- Anticlockwise propeller of a mini quadcopter, which has two of them; 400,000 a year.
- Needed: 14.7 g of thrust at 27,300 rpm, from a motor that gives about 0.66 mN m there.
- Swept diameter no more than 50 mm.
- Heights from the ground: motor housing top 23.3 mm, shaft end 28.5 mm, highest point allowed 33 mm. Folded, the blades lie over a canopy 26 mm high.
- Shaft: 0.8 mm, plain steel. The propeller must be fitted by a push, and hold against thrust and a stalled motor.
- It hits walls, furniture and fingers, and is a cheap spare.

Polypropylene bends in a knock and springs back, and moulds cheaply, so hub and blades are one piece.

The blades sweep 45 mm. Their pitch is 32 mm, eased near the hub to at most 28°. The chord is widest, 6.2 mm, at 13 mm radius. The section is cambered, with a round nose and a 0.25 mm trailing edge. Thickness, square to the blade, falls from 0.8 mm at the hub to about 0.7 further out. Thinner would fly better, but I want the mould to fill reliably. The thrust is a calculated figure, to be tested.

At full speed a blade of about 0.06 g at 12 mm radius pulls 0.00006 x 0.012 x 2,860² = 6 N. Over 2.2 mm² at the hub that is 3 MPa, which is low for this plastic.

The hub is 3.4 mm across, with a 0.75 mm bore 4.1 mm long. Held to 0.71 to 0.77, it always grips the shaft. The lowest edge of the blades stays about 0.5 mm above the canopy.

CAD program (CadQuery, mm):

```python
"""Propeller A. Turns anticlockwise."""

import math
import cadquery as cq

NYLON_WALL = 0.8
HEIGHT = 30
POD_TOP = 23.3
SHAFT_OUT = 6
MOTOR_TOP = POD_TOP - NYLON_WALL
PROP_D, HUB_D, HUB_BOTTOM, HUB_BORE, HUB_DIMPLE, BLADE_Z = 45, 3.4, 24.4, 0.75, (1.2, 0.1), 27.8
BLADE = [(1, 1.3, 0.9), (3, 1.75, 0.85), (6, 2.3, 0.8), (10, 2.75, 0.8), (13, 2.9, 0.75), (16, 2.7, 0.75), (19, 2.15, 0.75), (21, 1.5, 0.75), (22, 0.95, 0.7), (PROP_D / 2, 0.35, 0.45)]
FOIL = [(0, 0), (0.03, 0.47), (0.1, 0.78), (0.25, 0.97), (0.45, 1), (0.65, 1), (0.8, 0.97), (0.92, 0.72), (1, 0)]
BLADE_PITCH, BLADE_STEEPEST, BLADE_CAMBER, BLADE_EDGE = 32, 28, 0.05, 0.25


def blade_slope(radius):
    """The rise of the chord toward the leading edge: a true screw, eased near the hub."""
    steepest = math.tan(math.radians(BLADE_STEEPEST))
    return steepest / (1 + (2 * math.pi * radius * steepest / BLADE_PITCH) ** 4) ** 0.25


def mean_line(radius, half, hand, across):
    """The point of the cambered mean line that lies across (-1 to 1) toward the leading edge; hand is 1 where that edge lies toward +y."""
    return cq.Vector(radius, hand * across * half, BLADE_Z + half * (across * blade_slope(radius) + 2 * BLADE_CAMBER * (1 - across ** 2)))


def blade_section(radius, half, thick, hand):
    """A cambered foil: round in front, and tapered to its trailing edge."""
    top, under = (
        [mean_line(radius, half, hand, 1 - 2 * behind) + cq.Vector(0, 0, side * (BLADE_EDGE + (thick - BLADE_EDGE) * swell) / 2) for behind, swell in FOIL]
        for side in (1, -1)
    )
    steps = [k / (len(FOIL) - 1) for k in range(len(FOIL))]
    return cq.Wire.assembleEdges([
        cq.Edge.makeSpline(top, parameters=steps),
        cq.Edge.makeLine(top[-1], under[-1]),
        cq.Edge.makeSpline(under, parameters=steps),
        cq.Edge.makeLine(under[0], top[0]),
    ])


hand = +1

blade = cq.Workplane(obj=cq.Solid.makeLoft([blade_section(*row, hand) for row in BLADE]))
r, bore, shaft_end = HUB_D / 2, HUB_BORE / 2, MOTOR_TOP + SHAFT_OUT

# Domed hub; its bore is pressed on the 0.8 shaft as far as it goes
hub = (
    cq.Workplane("XZ")
    .moveTo(0, shaft_end)
    .lineTo(bore, shaft_end)
    .lineTo(bore, HUB_BOTTOM + 0.4)
    .lineTo(bore + 0.2, HUB_BOTTOM)
    .lineTo(r - 0.3, HUB_BOTTOM)
    .lineTo(r, BLADE_Z - 1.1)
    .lineTo(r, HEIGHT - 1.1)
    .tangentArcPoint((r - 1.1, HEIGHT), relative=False)
    .lineTo(HUB_DIMPLE[0] / 2 - 0.1, HEIGHT - HUB_DIMPLE[1])  # hides the gate's scar
    .lineTo(0, HEIGHT - HUB_DIMPLE[1])
    .close()
    .revolve(360, (0, 0, 0), (0, 1, 0))
)

result = hub.union(blade).union(blade.rotate((0, 0, 0), (0, 0, 1), 180))
```
